- Body section of a servo motor; holds brake and rear bearing, and carries the encoder.
- Datum: front joint z = 0, rearward positive; x right, y up from the shaft axis, seen from the rear.
- Frame in front: 40 square, bore 37, sealed joint.
- Two M2.5 tie bolts, 47 circle, 135°/315°; heads 4.5 x 2.5, below the rear face at z = 41.
- M4 heads (7 across) pass along a 46 circle, 45°/225°.
- Brake: 33 across, back at z = 31.5; three M2 screws, 29.2 circle, 30°/150°/270°; 2 mm dowel at 295°.
- Bearing 19 x 6 from z = 32.1, sliding; 1.6 spring behind, 42 N; 28 N radial.
- Encoder: 14.7 hole; M2 on 27.2 circle, 90°/210°/330°.
- Cover: M2 at (±16.6, ∓11.7), (±11.7, ∓16.6); its 35 x 1 O-ring seals on the rear face.
- Plug face: y = 22.5, centre x = 1.1, z = 22.4, 15° clockwise from above; M2 at 16.5 x 7.7; opening for a 7.6 x 6 foot.
- 90 °C, IP67; 20,000 a year.

Brake and bearing must share the stator's axis, so spigot, bore and bearing seat are cut in one chucking. Joint faces, pad face and holes are machined too. The rest stays as die-cast in A380, with a slide for the connector pad.

The spigot is 36.97 across and carries an O-ring, which leaves 0.9 of wall under its groove. The bore is 33.6 for most of its length and narrows to 33.05 only over the last 3 mm, where it centres the brake. The bearing seat is 0.01 free, so the spring can push the ring along it; a 1.3 mm lip backs the spring.

The brake screws pull against a 3.5 mm wall. Three curved pockets behind it take their 3.8 mm heads and lighten the rear. Cores 33 deep hollow the two full corners round the tie bolts.

Notches 2.7 deep sink the tie-bolt heads by 0.2. The outside tapers 0.7° from 40 to 39 square, to leave the die.

The model, in build123d:

```python
"""Brake housing."""

import math
from build123d import *

SIDE = 40
FLANGE_T = 5
FRAME_L = 44
HOUSING_L = 41
FRAME_Z = FLANGE_T
HOUSING_Z = FRAME_Z + FRAME_L
BODY_DRAFT = 0.7  # frame and housing are widest where they meet
LEAD_IN = 0.3
PITCH = {2: 0.4, 2.5: 0.45}
MOUNT_PCD = 46
MOUNT_ANGLES = (45, 225)
CAST_RELIEF_R = 3.6
TIE_PCD = 47
TIE_ANGLES = (135, 315)
TIE_HOLE = 2.9
NOTCH_R, NOTCH_DEPTH = 2.9, 2.7
REAR_BEARING = (6, 19, 6)
SEAT_FIT = 0.01  # the bearing seat is so much free
WAVE_H = 1.6
GROOVE_W = 1.3
GROOVE_DEPTH = 0.8
SPIGOT_L, SPIGOT_PLAY, GROOVE_AT = 3.2, 0.03, 0.8
STATOR_D = 37
BRAKE_D = 33
BRAKE_PLAY = 0.05
BRAKE_L = 24.5
BRAKE_Z = 56
BRAKE_PCD, BRAKE_ANGLES = 29.2, (30, 150, 270)
DOWEL_ANGLE = 295
DOWEL_HOLE = 2.1
WALL_Z = BRAKE_Z + BRAKE_L
REAR_BEARING_Z = WALL_Z + 0.6  # the inner ring runs clear of the magnet body
HOUSING_BORE, HOUSING_PILOT_L, HOUSING_WALL, HOUSING_HOLE = 33.6, 3, 3.5, 14.7
KIDNEY_W, KIDNEY_ARC, KIDNEY_DRAFT = 5, 78, 3.5  # pockets behind the brake
CORNER_CORE_R, CORNER_CORE_LEG, CORNER_CORE_L, CORNER_DRAFT = 2.35, 2.5, 33, 1.5
M2_HOLE = 2.3
HOUSING_THREAD = 5
POST_PCD = 27.2
BASE_ANGLES = (90, 210, 330)
COVER_SCREWS = [(-16.6, 11.7), (-11.7, 16.6), (16.6, -11.7), (11.7, -16.6)]
HOUSING_EDGE = 2
PAD_DRAFT, PAD_BLEND, PAD_SINK = 2, 0.5, 2.8
SIGNAL_THREAD = 4.4
SEALANT = 0.1
BRAKE_AT, BRAKE_TOP, BRAKE_TURN, BRAKE_PAD, BRAKE_PAD_CORNER = (1.1, 71.4), 22.5, -15, (21, 13.5), 3
SIGNAL_SCREWS = (16.5, 7.7)
SIGNAL_FOOT = (7.6, 6)
FOOT_CORNER = 1
SIGNAL_SUNK = 1.6
BRAKE_WINDOW = 8
BRAKE_WINDOW_DRAFT = 3


def polar(r, angle):
    return r * math.cos(math.radians(angle)), r * math.sin(math.radians(angle))


def circle_of(pcd, angles):
    return [polar(pcd / 2, a) for a in angles]


def corners_of(pitch):
    return [(i * pitch[0] / 2, j * pitch[1] / 2) for i in (-1, 1) for j in (-1, 1)]


def slope(degrees):
    return math.tan(math.radians(degrees))


def on_top(at, height, origin_z=0, turn=0):
    """The plane of a connector pad: z up out of the motor, y toward the rear."""
    return Plane((at[0], height, at[1] - origin_z), x_dir=(-1, 0, 0), z_dir=(0, 1, 0)) * Rot(0, 0, turn)


def half_section(points):
    """What a revolve about z needs, from (diameter, z) corners."""
    with BuildSketch(Plane.XZ) as section:
        Polygon(*[(d / 2, z) for d, z in points], align=None)
    return section.sketch


def blind_hole(d, depth, thread=None, thread_depth=0, sink=None, sink_angle=90, flat=False):
    """The room of a drilled hole under z = 0, with its point, its thread at the major diameter and its countersink."""
    top = thread or d
    mouth = [(sink, 0), (top, (top - sink) / 2 / slope(sink_angle / 2))] if sink else [(top, 0)]
    tapped = [(thread, -thread_depth), (d, -thread_depth)] if thread else []
    with BuildPart() as hole:
        revolve(half_section([(0, 0), *mouth, *tapped, (d, -depth), (0, -depth if flat else -depth - d / 2 / slope(59))]), Axis.Z)
    return hole.part


def tap_depths(m, thread_depth):
    """Core drill and its depth for a blind thread."""
    return m - PITCH[m], round(thread_depth + 1.6 * PITCH[m], 1)


def tapped_hole(m, thread_depth, *mouth, flat=False):
    return blind_hole(*tap_depths(m, thread_depth), m, thread_depth, *mouth, flat=flat)


def relief_plan(r):
    """The room behind the two mounting holes."""
    with BuildSketch() as plan:
        with Locations(*circle_of(MOUNT_PCD + math.sqrt(2) * (SIDE - 2 * r), MOUNT_ANGLES)):
            RectangleRounded(SIDE, SIDE, r)
    return plan.sketch


def body_outline(side, edge, relief, rounded=False):
    """The square body, relieved behind the two mounting holes."""
    reliefs = relief_plan(relief)
    with BuildSketch() as outline:
        Rectangle(side, side)
        full = outline.vertices().filter_by(lambda v: v.X * v.Y < 0)
        fillet(full, edge) if rounded else chamfer(full, edge)
        add(reliefs, mode=Mode.SUBTRACT)
    return outline.sketch


def drafted(plane, size, corner, height, draft, grow=0):
    """A rounded block that narrows from its plane toward height, which may be negative."""
    with BuildPart() as block:
        with BuildSketch(plane):
            RectangleRounded(size[0] + 2 * grow, size[1] + 2 * grow, corner + grow)
        extrude(amount=abs(height), dir=plane.z_dir * math.copysign(1, height), taper=draft)
    return block.part


def spigot(d, root_z, way):
    """Corners of a spigot with its O-ring groove, from its root to its end."""
    d, groove = d - SPIGOT_PLAY, d - 2 * GROOVE_DEPTH
    steps = [(d, 0), (d, GROOVE_AT), (groove, GROOVE_AT), (groove, GROOVE_AT + GROOVE_W), (d, GROOVE_AT + GROOVE_W),
             (d, SPIGOT_L - LEAD_IN), (d - 2 * LEAD_IN, SPIGOT_L)]
    return [(x, root_z + way * z) for x, z in steps]


BRAKE_PLANE = on_top(BRAKE_AT, BRAKE_TOP, HOUSING_Z, BRAKE_TURN)
WALL_AT = WALL_Z - HOUSING_Z
SEAT_END = REAR_BEARING_Z + REAR_BEARING[2] + WAVE_H - HOUSING_Z
HOUSING_INSIDE = [(HOUSING_BORE + 2 * LEAD_IN, -SPIGOT_L), (HOUSING_BORE, LEAD_IN - SPIGOT_L), (HOUSING_BORE, WALL_AT - HOUSING_PILOT_L - LEAD_IN),
                  (BRAKE_D + BRAKE_PLAY, WALL_AT - HOUSING_PILOT_L), (BRAKE_D + BRAKE_PLAY, WALL_AT),
                  (REAR_BEARING[1] + 2 * LEAD_IN, WALL_AT), (REAR_BEARING[1] + SEAT_FIT, WALL_AT + LEAD_IN), (REAR_BEARING[1] + SEAT_FIT, SEAT_END),
                  (HOUSING_HOLE, SEAT_END), (HOUSING_HOLE, HOUSING_L - LEAD_IN), (HOUSING_HOLE + 2 * LEAD_IN, HOUSING_L)]


def signal_window(plane, depth, draft, stock=0):
    """Room for a receptacle's foot and its pins."""
    return drafted(Plane(plane).offset(stock), SIGNAL_FOOT, FOOT_CORNER, -depth - stock, draft, SEALANT + (SIGNAL_SUNK + stock) * slope(draft))


def corner_core(z):
    """Plan of the two pockets that core the full corners round the tie bolts."""
    r, tie = CORNER_CORE_R - z * slope(CORNER_DRAFT), polar(TIE_PCD / 2, 45)[0]
    plans = []
    for s in (1, -1):
        with BuildSketch(Plane.XY.offset(z)) as plan:
            Polygon((-s * tie, s * tie), (-s * tie, s * (tie - CORNER_CORE_LEG)), (-s * (tie - CORNER_CORE_LEG), s * tie), align=None)
            offset(amount=r)
        plans.append(plan.sketch)
    return plans


def housing_skin(stock=0):
    """The housing's outside with the brake pad and its window, the tie-bolt notches and the rear pockets."""
    rise = BRAKE_TOP - SIDE / 2 + 1
    with BuildPart() as skin:
        extrude(body_outline(SIDE, HOUSING_EDGE, CAST_RELIEF_R, True), HOUSING_L + stock, dir=(0, 0, 1), taper=BODY_DRAFT)
        if stock:
            extrude(body_outline(SIDE, HOUSING_EDGE, CAST_RELIEF_R, True), stock, dir=(0, 0, -1))
        add(drafted(Plane(BRAKE_PLANE).offset(-rise), BRAKE_PAD, BRAKE_PAD_CORNER, rise + stock, PAD_DRAFT))
        top = max(skin.faces().filter_by(lambda f: f.normal_at().Y > 0.99), key=lambda f: f.area)
        fillet(top.inner_wires()[0].edges(), PAD_BLEND)
        add(signal_window(BRAKE_PLANE, BRAKE_WINDOW, BRAKE_WINDOW_DRAFT, stock), mode=Mode.SUBTRACT)
        for mouth, floor in zip(corner_core(-1), corner_core(CORNER_CORE_L)):
            loft([mouth, floor], ruled=True, mode=Mode.SUBTRACT)
        with BuildSketch(Plane.XY.offset(HOUSING_L - NOTCH_DEPTH)):
            with Locations(*circle_of(TIE_PCD + 2 * math.sqrt(2) * NOTCH_R, TIE_ANGLES)):
                RectangleRounded(4 * NOTCH_R, 4 * NOTCH_R, NOTCH_R)
        extrude(amount=NOTCH_DEPTH + 1, taper=-PAD_DRAFT, mode=Mode.SUBTRACT)
        with BuildSketch(Plane.XY.offset(HOUSING_L + 1)):
            for a in BRAKE_ANGLES:
                with BuildLine(mode=Mode.PRIVATE) as middle:
                    CenterArc((0, 0), BRAKE_PCD / 2, a - KIDNEY_ARC / 2, KIDNEY_ARC)
                SlotArc(middle.wire(), KIDNEY_W + 2 * slope(KIDNEY_DRAFT))
        extrude(amount=HOUSING_L + 1 - WALL_AT - HOUSING_WALL, dir=(0, 0, -1), taper=KIDNEY_DRAFT, mode=Mode.SUBTRACT)
    return skin.part


with BuildPart() as housing:
    add(housing_skin())
    revolve(half_section([(0, 0), *spigot(STATOR_D, 0, -1), (0, -SPIGOT_L)]), Axis.Z)
    revolve(half_section([(0, -SPIGOT_L), *HOUSING_INSIDE, (0, HOUSING_L)]), Axis.Z, mode=Mode.SUBTRACT)
    with Locations(*circle_of(TIE_PCD, TIE_ANGLES)):
        Hole(TIE_HOLE / 2)
    with Locations(Plane.XY.offset(WALL_AT + HOUSING_WALL)):
        with Locations(*circle_of(BRAKE_PCD, BRAKE_ANGLES)):
            Hole(M2_HOLE / 2, HOUSING_WALL)
        with Locations(polar(BRAKE_PCD / 2, DOWEL_ANGLE)):
            Hole(DOWEL_HOLE / 2, HOUSING_WALL)
    with Locations(Plane.XY.offset(HOUSING_L)):
        with Locations(*circle_of(POST_PCD, BASE_ANGLES), *COVER_SCREWS):
            add(tapped_hole(2, HOUSING_THREAD), mode=Mode.SUBTRACT)
    with Locations(BRAKE_PLANE):
        with Locations(*corners_of(SIGNAL_SCREWS)):
            add(tapped_hole(2, SIGNAL_THREAD, PAD_SINK), mode=Mode.SUBTRACT)

result = housing.part
```
